- Turns a motor screw's rotation into the lift of a pull rod, over 16.5 mm.
- Datum: the rod's top face, z = 0. The rod is 23.98 mm across, with a 12 mm bore 44.7 mm deep and two M3 threads on an 18 mm circle.
- Stainless screw M8 × 1, on the axis. At the lowest position its thread ends at z = -13.5.
- A fixed 3 mm pin, parallel to the axis at 14.5 mm radius and 90° from the M3 threads, must stop rotation.
- Lower stop: the floor of a 33 mm pocket with a 24 mm bore, level with z = 0 at the lowest position.
- Upper stop: two M4 screw tips on a 28.5 mm circle, in line with the M3 threads. At full lift the screw's locknut, 15 mm across corners, stands at z = 5.0.
- Loads: 390 N down in use, 1700 N of screw thrust either way at a stall, 0.9 N m.
- Air, up to 125 °C, greased for life.
- Output: 300 a year.

Sliding under load against stainless steel asks for an unlike metal, so the nut is turned from tin bronze CuSn12.

A long thread keeps wear low, but only 5 mm is free above the rod. Most of the nut therefore hangs inside the rod: a spigot of 11.96 mm, 12 mm long, which also centres it. With the 4 mm flange there are 16 turns of thread, all engaged at both ends of travel. The flank pressure is 390 / (16 × π × 7.35 × 0.54) = 2 MPa.

The flange is 32 mm across. It runs free in the 33 mm pocket, lands on the floor round the 24 mm bore, and reaches under the stop screws. Two countersunk M3 holes keep the screw heads out of the 1 mm left under the locknut.

A keyway of 3.1 mm, open at the rim, runs on the pin. At 0.9 N m the pin bears 900 / 14.5 = 62 N.

The model, in FreeCAD:

```python
"""Drive nut."""

import FreeCAD as App
import Part
from FreeCAD import Vector

SLIP = 0.04
EDGE = 0.5
M3_CLEAR = 3.4
M3_SINK = 6.72
ROD_BORE = 12
KEY_AT = 14.5
KEYWAY_W = 3.1
NUT_D, NUT_T, NUT_L, NUT_PCD = 32, 4, 12, 18
SCREW_D = 8


def disc(d, z0, z1):
    """A round step or bore on the axis of the piece being built."""
    return Part.makeCylinder(d / 2, z1 - z0, Vector(0, 0, z0))


def rims(piece, *places):
    """The circular edges at these (diameter, height)."""
    return [e for e in piece.Edges if isinstance(e.Curve, Part.Circle)
            and any(abs(2 * e.Curve.Radius - d) < 0.01 and abs(e.Curve.Center.z - z) < 0.01 for d, z in places)]


p = disc(ROD_BORE - SLIP, -NUT_L, 0)
p = p.makeChamfer(EDGE, rims(p, (ROD_BORE - SLIP, -NUT_L)))
p = p.fuse(disc(NUT_D, 0, NUT_T))
p = p.cut(disc(SCREW_D, -NUT_L, NUT_T))

sink_depth = (M3_SINK - M3_CLEAR) / 2  # 90 degree countersink
for x in (-NUT_PCD / 2, NUT_PCD / 2):
    hole = Part.makeCylinder(M3_CLEAR / 2, NUT_T, Vector(x, 0, 0))
    sink = Part.makeCone(M3_CLEAR / 2, M3_SINK / 2, sink_depth, Vector(x, 0, NUT_T - sink_depth))
    p = p.cut(hole.fuse(sink))

# the keyway runs on the fixed 3 mm pin, and keeps nut and rod from turning
key_y = KEY_AT - EDGE
keyway = Part.makeBox(KEYWAY_W, NUT_D / 2 - key_y + EDGE, NUT_T, Vector(-KEYWAY_W / 2, key_y, 0))
keyway = keyway.fuse(Part.makeCylinder(KEYWAY_W / 2, NUT_T, Vector(0, key_y, 0)))
p = p.cut(keyway)

result = p.removeSplitter()
Part.show(result)
```
